Background: a slider blade runs on rollers between an arc rail and its lid. When the leg is pushed sideways, the blade would rub metal on metal. A pad on each face of the blade has to take that load. One device has two blades, so 120 pads are needed a year.

Requirements, from the arc's centre, with angles behind plumb:
- The blade covers radii 149 to 172.5 mm and angles 21° to 48.5°. It is 5.5 mm thick, in a gap of 6.7 mm; the rail ends at radius 172 mm.
- Four roller pins stand at radius 159.5 mm, at 23.5°, 30°, 39.5° and 46°. On one face each carries a steel shim, 13 mm across and 0.5 mm thick, which must stay free.
- Sideways moment on the blade: 30 N m about the fore-and-aft axis.
- Slow swinging, dry, with aluminium on the other side. The rail's face has a groove for the rollers, 16.2 mm wide.
- Adhesive film holds each pad to its face of the blade.

Two pads share a gap that leaves 1.2 mm beside the blade. At 0.5 mm each, on adhesive film 0.05 mm thick, they leave 0.1 mm of play in all, enough to slide without rattling. The film must be no thicker: at 0.1 mm under each pad no play would be left.

PET sheet is hard, slides dry and comes in this thickness, so the pad is simply cut from sheet and needs no machining.

It covers nearly the whole blade, from radius 149.1 to 171.9 mm, because the moment is carried across that narrow band. On the rail's side only the strips beside the groove bear, and the inner one is 2.3 mm wide, with 160 mm². The couple is about 30,000 / 18 = 1,700 N, which puts 11 MPa on that strip.

The edges stay 0.1 mm inside the rail's outer radius and the blade's inner edge, and the corners are rounded 2 mm so that they don't lift. Four round cut-outs of 13.5 mm clear the shims; the outer two are open at the pad's ends. Left plain, they would leave four sharp tips there, of about 42°, which can lift, so these are rounded 1 mm. On the rail's side the tips lie over the groove, so the strips that bear lose nothing. The same pad fits both faces.

CAD program (FreeCAD, mm):

```python
"""Glide pad. Drawn from the knee, not from the arc's centre: X runs along the thigh, which rises 29 degrees to the rear, and the pad lies on z = 0."""

import math
import FreeCAD as App
import Part
from FreeCAD import Vector

THIGH_RISE = 29
ARC = (325, 215)  # centre of the arc rail, from the knee: along the thigh and above it
RAIL_OUT = 172
ROLLER_R = 159.5
ROLLER_SHIM_D = 13
CUT_OUT_D = ROLLER_SHIM_D + 0.5
BLADE_IN = 149
ROLLERS = (23.5, 30, 39.5, 46)  # degrees behind plumb
GLIDE_T = 0.5


def polar(r, angle, about=(0, 0)):
    return Vector(about[0] + r * math.cos(math.radians(angle)), about[1] + r * math.sin(math.radians(angle)), 0)


ROLLER_AT = [polar(ROLLER_R, a - 90 - THIGH_RISE, ARC) for a in ROLLERS]


def sector(r0, r1, a0, a1, about=(0, 0)):
    middle = (a0 + a1) / 2
    outer = [polar(r1, a, about) for a in (a0, middle, a1)]
    inner = [polar(r0, a, about) for a in (a1, middle, a0)]
    return Part.Face(Part.Wire([
        Part.Arc(*outer).toShape(),
        Part.LineSegment(outer[-1], inner[0]).toShape(),
        Part.Arc(*inner).toShape(),
        Part.LineSegment(inner[-1], outer[0]).toShape(),
    ]))


def softened(plate, r, where=lambda p: True):
    """The plate with its sharp corners rounded."""
    upright = [e for e in plate.Edges if e.BoundBox.ZLength > GLIDE_T / 2]
    return plate.makeFillet(r, [e for e in upright if where(Vector(e.CenterOfMass.x, e.CenterOfMass.y, 0))])


def rounds(points, d, z0, z1):
    """Holes from one level to another."""
    return [Part.makeCylinder(d / 2, z1 - z0, p + Vector(0, 0, z0)) for p in points]


def glide_side():
    a0, a1 = (a - 90 - THIGH_RISE for a in (ROLLERS[0] - 1.8, ROLLERS[-1] + 1.8))
    side = sector(BLADE_IN + 0.1, RAIL_OUT - 0.1, a0, a1, ARC).extrude(Vector(0, 0, GLIDE_T))
    side = softened(side, 2)
    ends = (ROLLER_AT[0], ROLLER_AT[-1])
    first, last = rounds(ends, CUT_OUT_D, -1, 1)
    first.rotate(ends[0], Vector(0, 0, 1), 180)  # keeps the cylinder's seam off the pad
    side = side.cut(first).cut(last)  # open at the pad's ends
    return softened(side, 1, lambda p: any(abs(p.distanceToPoint(c) - CUT_OUT_D / 2) < 1e-3 for c in ends))  # the tips beside them


pad = glide_side()
for hole in rounds(ROLLER_AT[1:-1], CUT_OUT_D, -1, 1):
    pad = pad.cut(hole)

result = pad
Part.show(result)
```
